Inner half of a toy robot's right drive pod, and its gearbox wall; 100,000 a year.

Datum: floor under the robot; x outward, y rearward, z up, mm.

- Torso wall x 23.8–25.3, slot y −22 to 14, z 22.8–33.2, closing at y 0. Screw bosses face rearward at y −22, x 19.7, z 28.8 and 39.5.
- Main board in the torso, passing the mount: edge x 19, z 32–33.2.
- Outer half: joint x 38.7; bosses 4.1 across end at x 37.7, (y, z) (−31.5, 22.5), (30, 22.5).
- Motor 20.1 x 15.1 x 25: axis x 37.7, z 31; shaft end y −3, tail y −28. Wires enter the torso.
- Fixed 1.5 pins: (9.1, 31), (14.8, 23.8), (11.6, 15.1); gears start x 28.1, 28.1, 30.6.
- Turning 2 mm axle: (3, 12), from x 26.3; gear hub starts x 29.3.
- Gear cover: x 35.8, screws (−12.5, 14), (22, 31.5).
- Rollers 8 x 3.2 on 1.5 pins: x 38.7, (−26.3, 4), (22.5, 5.5).
- Trim: three T tabs, stems 2.4 x 4, across the joint's top.
- Wheel: 24 across, x 37.9–44.5; 50 N load.

Motor, gears and mount all have to share one datum, so a single ABS moulding carries them. Its wall is 1.5 mm.

Posts of 3.6 mm hold the gear pins, and their ends are the gears' thrust faces. The pin bores are 0.015 mm under size, which strains the ABS by 1%. The axle turns in a 2.1 mm bore, 3.2 long. Ribs shaped to the can, with 0.02 mm of play all round, hold the motor between the two halves.

At the wheel, 50 N has a lever of 16.7 mm to the torso's wall: 835 N mm. Taken over the slot's 10.4 mm height, that's 80 N. A T rail 36 mm long spreads it along the wall, and its lips are 1.9 mm thick. The rail narrows from the seam toward both ends, so closing the torso wedges it tight. A lug takes the two screws.

Five pockets core the rail and leave about 1.8 mm above and below them. One goes right through for the motor's wires.

CAD program (CadQuery, mm):

```python
"""Right pod inner. Drawn as the left one, with x outward, then mirrored: the result lies at negative x."""

import math
import cadquery as cq

WALL = 1.5
RIB = 1.1
DRAFT = 0.6
PILOT, CLEAR, BOSS, WELL, WELL_FLOOR = 1.6, 2.3, 4.1, 4.3, 1.3
LEAD_IN = 0.4
POD_IN, POD_SEAM, POD_OUT = 25.3, 38.7, 52
POD_Y, POD_Z, POD_R, POD_SPAN, POD_EDGE = -0.7, 22, 18.7, 49.5, 5.7
POD_SCREWS = [(-31.5, 22.5), (30, 22.5)]
STRIP_TABS = [(POD_Y - POD_SPAN / 2, 50), (3, 0), (POD_Y + POD_SPAN / 2, -50)]  # y of the arc's centre and lean
HOOD_W, HOOD_R = 8.4, 7.5
CHANNEL_W, CHANNEL_DEPTH, CHANNEL_TOP, CHANNEL_GAP = 17.6, 0.6, 8.5, 15  # under each end of the pod; it stops CHANNEL_GAP short of the axle
ROLLERS = [(-26.3, 4, 8.6), (22.5, 5.5, 9.5)]  # y, height of the pin, height of the hood's centre
ROLLER_D, ROLLER_W = 8, 3.2
MOUNT_Y, MOUNT_Z, MOUNT_HOOKS, MOUNT_FLANGE, MOUNT_WALL = (-22, 14), (23, 33), (21, 36), 1.9, 1.8  # T rail of the pod
MOUNT_X, MOUNT_SCREWS_Z, MOUNT_LUG, MOUNT_EYE = 19.7, (28.8, 39.5), 2, 5  # its lug and two screws
MOTOR_WIRE = (-10.3, 28)
MOTOR_X, MOTOR_FACE, MOTOR_Z = 37.7, -3, 31
MOTOR_D = 20.1
MOTOR_FLATS = 15.1
MOTOR_L = 25
MOTOR_NOSE = 6.15
MOTOR_TAIL = 10
MODULE = 0.5
SMALL = 10
LARGE = 27
GEAR_GAP = MODULE * (SMALL + LARGE) / 2 - 0.05  # under load the play in the bores parts the gears again, to a contact ratio of 1.1
GEAR_W, GEAR_STEP, GEAR_X = 2, 2.5, 28.1  # face width, step between levels, first level
PIN_D = 1.5
PIN_X = 26.1
SHORT_PIN_X = 26.7
AXLE_D = 2
AXLE_X = 26.3
PRESS = 0.015
SEAT = 0.05
RUN = 0.1
PIN_END = 0.2
COVER_X = 35.8
COVER_SCREWS = [(-12.5, 14), (22, 31.5)]
WHEEL_D = 24
WHEEL_X = 37.9
HUB_D = 3.7
HUB_X = 29.3
AXLE = cq.Vector(3, WHEEL_D / 2)
CROWN_AT = cq.Vector(9.1, MOTOR_Z)
SECOND_AT = AXLE + cq.Vector(math.cos(math.radians(20)), math.sin(math.radians(20))) * GEAR_GAP
_between = CROWN_AT - SECOND_AT
FIRST_AT = SECOND_AT + _between * 0.5 + _between.normalized().cross(cq.Vector(0, 0, 1)) * math.sqrt(GEAR_GAP**2 - _between.Length**2 / 4)
TORSO_X = 25.3
MAIN_W = 38
SIDES = (1, -1)


def lean(length, angle=DRAFT):
    return abs(length) * math.tan(math.radians(angle))


def outline(*corners):
    """A polygon; a third number rounds that corner."""
    points = [c[:2] for c in corners]
    sketch = cq.Sketch().polygon(points + points[:1])
    for u, v, *radius in corners:
        if radius:
            sketch = sketch.reset().vertices(cq.selectors.NearestToPointSelector((u, v, 0))).fillet(radius[0])
    return sketch.reset()


def rect(u0, v0, u1, v1, radius=None):
    return outline(*[(u, v, radius) if radius else (u, v) for u, v in ((u0, v0), (u1, v0), (u1, v1), (u0, v1))])


def level(axis, height):
    """The workplane across an axis: (y, z) for x, (x, z) for y, (x, y) for z."""
    name, origin = {"x": ("YZ", (height, 0, 0)), "y": ("XZ", (0, height, 0)), "z": ("XY", (0, 0, height))}[axis]
    return cq.Workplane(name, origin=origin)


def prism(sketch, axis, start, end, taper=0.0):
    """The sketch drawn out from start to end; a taper narrows it on the way."""
    distance = start - end if axis == "y" else end - start
    return level(axis, start).placeSketch(sketch).extrude(distance, taper=taper)


def cone(axis, at, start, d_start, end, d_end=None):
    way = cq.Vector(*[(end - start) * (axis == a) for a in "xyz"])
    foot = level(axis, start).plane.toWorldCoords(at)
    if d_end is None:
        return cq.Workplane(obj=cq.Solid.makeCylinder(d_start / 2, way.Length, foot, way))
    return cq.Workplane(obj=cq.Solid.makeCone(d_start / 2, d_end / 2, way.Length, foot, way))


def post(axis, at, d, tip, root):
    """A boss or core pin of diameter d at its tip, drafted toward its root."""
    return cone(axis, at, tip, d, root, d + 2 * lean(root - tip))


def block(x0, x1, y0, y1, z0, z1):
    corner = (min(x0, x1), min(y0, y1), min(z0, z1))
    return cq.Workplane(origin=corner).box(abs(x1 - x0), abs(y1 - y0), abs(z1 - z0), centered=False)


def oblong(profile):
    """A profile (radius, x) run round the two half circles of the pod, which lie POD_SPAN apart."""
    start = cq.Workplane("ZX", origin=(0, POD_Y - POD_SPAN / 2, POD_Z))
    half = start.placeSketch(profile).extrude(POD_SPAN)
    half = half.union(start.placeSketch(profile).revolve(180, (0, 0, 0), (0, 1, 0)))
    return half.union(half.rotate((0, POD_Y, POD_Z), (1, POD_Y, POD_Z), 180))


def pilot_hole(axis, at, mouth, bottom):
    """The cored hole for a tapping screw."""
    return cone(axis, at, mouth, PILOT, bottom, PILOT - 2 * lean(bottom - mouth))


def lead_in(axis, at, d, mouth, inward, size=LEAD_IN):
    """The chamfer at the mouth of a bore that runs inward (1 or -1) along the axis."""
    return cone(axis, at, mouth, d + 2 * size, mouth + inward * size, d)


def bore(axis, at, d, mouth, bottom, size=LEAD_IN):
    return cone(axis, at, mouth, d, bottom).union(lead_in(axis, at, d, mouth, math.copysign(1, bottom - mouth), size))


def screw_well(axis, at, joint, outside):
    """The room for a screw's head and driver, its clearance hole, and the socket that takes the mating boss."""
    way = math.copysign(1, outside - joint)
    return [post(axis, at, WELL, joint + way * WELL_FLOOR, outside), cone(axis, at, joint - way, CLEAR, joint + 2 * way), bore(axis, at, BOSS + 0.25, joint - way, joint)]


def well_tower(axis, at, joint, outside):
    return post(axis, at, WELL + 2 * RIB, joint - math.copysign(1, outside - joint), outside)


GEAR_PINS = [(CROWN_AT, PIN_X), (FIRST_AT, PIN_X), (SECOND_AT, SHORT_PIN_X)]
MOUNT_HOOK = TORSO_X - WALL


def pod_skin(inset=0.0):
    r = POD_R - inset
    flank = r - lean(POD_SEAM - POD_IN)
    return oblong(outline((0, POD_IN + inset), (flank, POD_IN + inset, POD_EDGE - inset), (r, POD_SEAM), (flank, POD_OUT - inset, POD_EDGE - inset), (0, POD_OUT - inset)))


def pod_notches():
    """Openings in the rim of the shell: wheel slot, roller pockets and the strip's tab slots."""
    pocket = POD_SEAM - (ROLLER_W / 2 + 0.2)
    notches = [prism(rect(AXLE.x - 11, -2, AXLE.x + 11, 6), "x", POD_SEAM + 1, WHEEL_X - 0.7, DRAFT)]
    for y, z, _ in ROLLERS:
        notches.append(level("x", POD_SEAM + 1).center(y, z + 0.4 - ROLLER_D / 2).slot2D(2 * ROLLER_D, ROLLER_D + 0.8, 90).extrude(pocket - POD_SEAM - 1))
        notches.append(bore("x", (y, z), PIN_D - PRESS, pocket, POD_SEAM - (HOOD_W / 2 + 0.05), 0.3))
    for y, tilt in STRIP_TABS:
        tab = block(-1.4, 1.4, -2.35, 2.35, POD_R - 2.5, POD_R + 2)
        notches.append(tab.rotate((0, 0, 0), (1, 0, 0), tilt).translate((POD_SEAM, y, POD_Z)))
    return notches


def under_ends(half_width, inset=0.0):
    """What the channel under both ends takes from the pod's skin at that inset."""
    drum = pod_drum(POD_R - CHANNEL_DEPTH - inset)
    zones = [block(POD_SEAM - half_width, POD_SEAM + half_width, AXLE.x + s * (CHANNEL_GAP - inset), s * 50, -20, CHANNEL_TOP + 1.6 * inset) for s in SIDES]
    return [zone.cut(drum) for zone in zones]


def pod_drum(radius):
    """The pod's outline at that radius, with its draft and without its rounded edges."""
    return oblong(outline((0, POD_SEAM - 15), (radius - lean(15), POD_SEAM - 15), (radius, POD_SEAM), (radius - lean(15), POD_SEAM + 15), (0, POD_SEAM + 15)))


def pod_mount():
    """A T rail that wedges on the torso's wall in the seam, with a lug that is screwed to the front shell. Rail and wall bear about 450 N at the wheel."""
    (y0, y1), (z0, z1), (low, high) = MOUNT_Y, MOUNT_Z, MOUNT_HOOKS
    end, r = MOUNT_HOOK - MOUNT_FLANGE, MOUNT_EYE / 2
    first, last = MOUNT_SCREWS_Z
    plan = outline((0, y0), (MOUNT_HOOK - lean(y0) - LEAD_IN, y0), (MOUNT_HOOK - lean(y0 + 1), y0 + 1), (MOUNT_HOOK, 0), (MOUNT_HOOK - lean(y1 - 1), y1 - 1), (MOUNT_HOOK - lean(y1) - LEAD_IN, y1), (0, y1))
    edge = MAIN_W / 2 + 0.4
    lug = outline((MOUNT_X - r, first - r, r - 0.5), (MOUNT_HOOK, first - r), (MOUNT_HOOK, last + r), (MOUNT_X - r, last + r, r - 0.5), (MOUNT_X - r, last - r, 1), (edge, last - r), (edge, first + r), (MOUNT_X - r, first + r, 1))
    web = outline((y0, z0 + 0.3), (y0 + 1, z0), (0, z0 - lean(y1) / 2), (y1 - 1, z0), (y1, z0 + 0.3), (y1, z1 - 0.3), (y1 - 1, z1), (0, z1 + lean(y1) / 2), (y0 + 1, z1), (y0, z1 - 0.3))
    drafted_lug = prism(lug, "y", y0, y0 + MOUNT_LUG + 1).intersect(prism(rect(y0 - 1, 0, y0 + MOUNT_LUG + 0.02, 50), "x", MOUNT_HOOK, 10, DRAFT))
    mount = (
        block(end, MOUNT_HOOK, y0, y1, low, high)
        .union(drafted_lug)
        .intersect(prism(plan, "z", 0, 50))
        .union(prism(web, "x", end, POD_IN + 0.5))
        .intersect(prism(rect(y0, 0, y1, 50), "x", POD_IN + 0.5, 10, DRAFT))
    )
    for z in MOUNT_SCREWS_Z:
        mount = mount.cut(cone("y", (MOUNT_X, z), y0, CLEAR, y0 + MOUNT_LUG + 1))
    return mount


def mount_pockets():
    """Five pockets core the rail; the second goes through the wall, for the motor's lead and its plug."""
    y, z = MOTOR_WIRE
    pitch, long, high = 6.7, 5.5, MOUNT_Z[1] - MOUNT_Z[0] - 2 * MOUNT_WALL
    return [prism(rect(y + k * pitch - long / 2, z - high / 2, y + k * pitch + long / 2, z + high / 2, 0.8), "x", MOUNT_HOOK - MOUNT_FLANGE, POD_IN + (k == 0) * (WALL + 0.5), DRAFT) for k in range(-1, 4)]


def motor_can(play, start, end):
    flat = MOTOR_FLATS / 2 + play
    can = cone("y", (MOTOR_X, MOTOR_Z), start, MOTOR_D + 2 * play, end)
    return can.intersect(block(MOTOR_X - MOTOR_D, MOTOR_X + MOTOR_D, start - 1, end + 1, MOTOR_Z - flat, MOTOR_Z + flat))


def pod_shell():
    """The inner shell's wall, roller hoods and motor cradle."""
    far = POD_SEAM - 15
    tail, low = MOTOR_FACE - MOTOR_L, MOTOR_Z - MOTOR_FLATS / 2 - 1.7

    cradle = cq.Workplane()
    mid_wall = pod_skin(WALL / 2)
    for y, z in ((-23, low), (-14.5, low), (tail - 0.3 - RIB / 2, MOTOR_Z - 4.5), (MOTOR_FACE + 0.3 + RIB / 2, MOTOR_Z - 5)):
        rib = prism(rect(y - RIB / 2 - 0.1, z, y + RIB / 2 + 0.1, POD_Z + POD_R), "x", far, MOTOR_X, DRAFT)
        cradle = cradle.union(rib.intersect(mid_wall))
    cradle = (
        cradle.cut(motor_can(0.02, tail - 0.02, MOTOR_FACE + 0.02))  # the shells close on the can
        .cut(cone("y", (MOTOR_X, MOTOR_Z), MOTOR_FACE - 1, MOTOR_NOSE + SEAT, MOTOR_FACE + 3))
        .cut(cone("y", (MOTOR_X, MOTOR_Z), tail + 1, MOTOR_TAIL + 0.4, tail - 3))
    )

    shell = pod_skin().intersect(block(POD_SEAM, far, -60, 60, -5, 50))
    for zone in under_ends(CHANNEL_W / 2):
        shell = shell.cut(zone)
    for y, _, z in ROLLERS:
        shell = shell.union(cone("x", (y, z), POD_SEAM, 2 * HOOD_R, POD_SEAM - HOOD_W / 2, 2 * HOOD_R - 0.3))
    core = pod_skin(WALL)
    for zone in under_ends(15, WALL):
        core = core.cut(zone)
    shell = shell.cut(core).union(cradle)
    for y, z, _ in ROLLERS:  # seats of the roller's pin
        shell = shell.union(post("x", (y, z + 0.3), 3.4, POD_SEAM, far).intersect(pod_skin(WALL - 0.2)))
    for notch in pod_notches():
        shell = shell.cut(notch)
    return shell


def make_left_pod_inner():
    floor, pilot = POD_IN + 1, GEAR_X + GEAR_W
    shell = pod_shell()
    for at in POD_SCREWS:
        shell = shell.union(well_tower("x", at, POD_SEAM - 1, floor))
        for tool in screw_well("x", at, POD_SEAM - 1, POD_IN - 1):
            shell = shell.cut(tool)
    for (at, start), top in zip(GEAR_PINS, (GEAR_X, GEAR_X, GEAR_X + GEAR_STEP)):  # the gears bear on these posts
        shell = shell.union(post("x", at, 3.6, top, floor))
        shell = shell.cut(bore("x", at, PIN_D - PRESS, top, start, 0.3))
    # The axle's bearing, whose collar holds the output gear until the axle is in, and room for that gear's teeth
    shell = (
        shell.union(post("x", AXLE, HUB_D + 2.2, pilot, floor))
        .cut(cone("x", AXLE, pilot, HUB_D + 0.9, HUB_X, HUB_D + 0.3))
        .cut(bore("x", AXLE, AXLE_D + RUN, HUB_X, AXLE_X - PIN_END, 0.3))
        .cut(post("x", AXLE, MODULE * LARGE + 1.6, GEAR_X + 2 * GEAR_STEP - 0.4, POD_SEAM))
    )
    for at in COVER_SCREWS:  # they also place the gear cover
        shell = shell.union(post("x", at, BOSS, COVER_X, floor).intersect(pod_skin(WALL / 2)))
        shell = shell.cut(pilot_hole("x", at, COVER_X, POD_IN + WALL + 0.5))
    shell = shell.union(pod_mount())
    for pocket in mount_pockets():
        shell = shell.cut(pocket)
    return shell


part = make_left_pod_inner()

result = part.mirror("YZ")
```
